A machine stands on a 25 mm steel plate with levelling feet. The middle foot can't be reached from the side, so it is set and locked from above through a 48 mm hole in the plate. This part gives that foot its thread.

Heights are from the plate's underside, on the hole's axis.
- The foot's stud is M20 × 2.5. Its top, with a hexagon socket, stands at +22 mm.
- A thin M20 lock nut, 30 mm across flats and 10 mm high, is tightened down on this part inside the hole.
- The foot's own hexagon reaches up to −79 mm.
- The foot pushes up with 20 kN at most, its rated load.
- The part stays on the plate for good. Workshop floor, occasional wet cleaning.
- 200 a year.

The foot pushes upward, so the part goes under the plate, where the load presses it home and its weld only holds it in place. A disc 80 mm across overlaps the 48 mm hole by 16 mm all round. That ring bears 20 kN at 6 MPa.

The disc is 20 mm thick, one thread diameter. Over the thread's 20 × 20 mm cylinder the load makes 16 MPa of shear, so S235 is enough, and it welds readily to the plate. The thread runs right through, and the flat top is the lock nut's seat.

The blank is laser-cut from plate, then drilled and tapped. It has no shoulder or spigot, so nothing needs turning. It is painted with the plate after welding.

CAD program (FreeCAD, mm):

```python
"""Foot pad. z is measured up from the floor; the plate's underside, the brief's zero, lies at z = 125."""

import FreeCAD as App
import Part
from FreeCAD import Vector

PLATE_T = 25
PLATE_TOP = 150

PLATE_LOW = PLATE_TOP - PLATE_T
FOOT_PAD = Part.makeCylinder(40, 20, Vector(0, 0, PLATE_LOW - 20))
FOOT_PAD_TAP = Part.makeCylinder(20 / 2, 20 + 2, Vector(0, 0, PLATE_LOW - 20 - 1))

disc = FOOT_PAD.cut(FOOT_PAD_TAP)

result = disc
Part.show(result)
```
